- Small gear on a servo motor in a robot's elbow; through a wheel and a long shaft it tilts the wrist.
- The wheel has 44 teeth, module 2, 20 degrees. Its axis is 66 mm from the motor's, and its teeth lie 41 to 53 mm in front of the motor's flange.
- Motor shaft: 19 mm, only 30 mm long from the flange, shoulder at the flange, 6 × 6 × 20 key, M5 thread in the end. A 26 mm washer is used with it.
- The gear enters the oil-filled gearbox with the motor, through a 60 mm hole.
- It carries up to 8 N m both ways, at up to 3,500 rpm.
- Make 3,000 a year.

The wheel's plane starts 11 mm beyond the end of the shaft, so the pinion has to reach out to it. I make it a long sleeve, 54 mm in all, with its teeth at the far end. A long M5 screw through the bore pulls it against the motor's shoulder.

66 mm between axes gives 22 teeth, 48 mm over the tips, which clears the 60 mm hole. The tooth force is 8 / 0.022 = 364 N, or about 46 MPa of bending over the wheel's 12 mm. The teeth are 14 mm wide, 1 mm more than the wheel on each side, so small errors along the axis don't cost contact.

The hub is 32 mm across. It lies under the 39 mm root circle, where the hob needs its run-out, and keeps 3.7 mm over the keyway. 16MnCr5 is turned, broached and hobbed soft, then case-hardened. Only the bore is ground afterwards, because it decides how true the gear runs.

CAD program (CadQuery, mm):

```python
"""J5 pinion."""

import math
import cadquery as cq


def polar(radius, angle):
    return radius * math.cos(math.radians(angle)), radius * math.sin(math.radians(angle))


KEY_WIDTH, KEY_HUB = 6, 2.8  # DIN 6885 A: width, depth in the hub
PRESSURE_ANGLE = 20
BACKLASH = 0.02  # in modules, off each gear
SCATTER = 0.05  # what a tooth is cut thinner by, for its distortion in the quench
BULKHEAD_BACK = 60
WRIST_MODULE, PINION_COUNT, WHEEL_WIDTH = 2, 22, 12
WHEEL_X = 101
SHAFT, BORE, EDGE = 32, 19, 0.5

start = WHEEL_X - BULKHEAD_BACK - 1
end = WHEEL_X - BULKHEAD_BACK + WHEEL_WIDTH + 1
tip = WRIST_MODULE * (PINION_COUNT + 2)


def half_gap(r):
    """Half the angle, in degrees, of the gap between two involute teeth at radius r."""
    module, count, pressure = WRIST_MODULE, PINION_COUNT, math.radians(PRESSURE_ANGLE)
    backlash = BACKLASH * module + SCATTER
    here = math.acos(min(1, module * count / 2 * math.cos(pressure) / r))
    return math.degrees((math.pi / 2 + backlash / module) / count - math.tan(pressure) + pressure + math.tan(here) - here)


def spur_gap():
    m, count = WRIST_MODULE, PINION_COUNT
    root = m * (count / 2 - 1.25)
    foot, top = root + 0.42 * m, tip / 2 + 0.2 * m
    flank = [polar(r, half_gap(r)) for r in (foot + (top - foot) * k / 4 for k in range(5))]
    knee, toe = (polar(root + up * m, half_gap(foot) - math.degrees(across * m / root)) for up, across in ((0.12, 0.14), (0, 0.4)))
    other = [(u, -v) for u, v in reversed(flank)]
    return (
        cq.Workplane("XY", origin=(0, 0, start))
        .moveTo(*toe)
        .threePointArc(knee, flank[0])
        .spline(flank[1:], includeCurrent=True)
        .lineTo(*other[0])
        .spline(other[1:], includeCurrent=True)
        .threePointArc((knee[0], -knee[1]), (toe[0], -toe[1]))
        .close()
        .extrude(end - start)
    )


# The turned piece: (r, z) up the outside and back down the bore
result = (
    cq.Workplane("XZ")
    .polyline([
        (SHAFT / 2 - EDGE, 0),
        (SHAFT / 2, EDGE),
        (SHAFT / 2, start),
        (tip / 2 - EDGE, start),
        (tip / 2, start + EDGE),
        (tip / 2, end - EDGE),
        (tip / 2 - EDGE, end),
        (BORE / 2 + EDGE, end),
        (BORE / 2, end - EDGE),
        (BORE / 2, EDGE),
        (BORE / 2 + EDGE, 0),
    ])
    .close()
    .revolve(360, (0, 0, 0), (0, 1, 0))
)

# Keyway
reach = BORE / 2 + KEY_HUB
result = result.cut(cq.Workplane("XY").box(reach, KEY_WIDTH, end, centered=(False, True, False)))

# Teeth
gap = spur_gap()
for k in range(PINION_COUNT):
    result = result.cut(gap.rotate((0, 0, 0), (0, 0, 1), (k + 0.5) * 360 / PINION_COUNT))
```
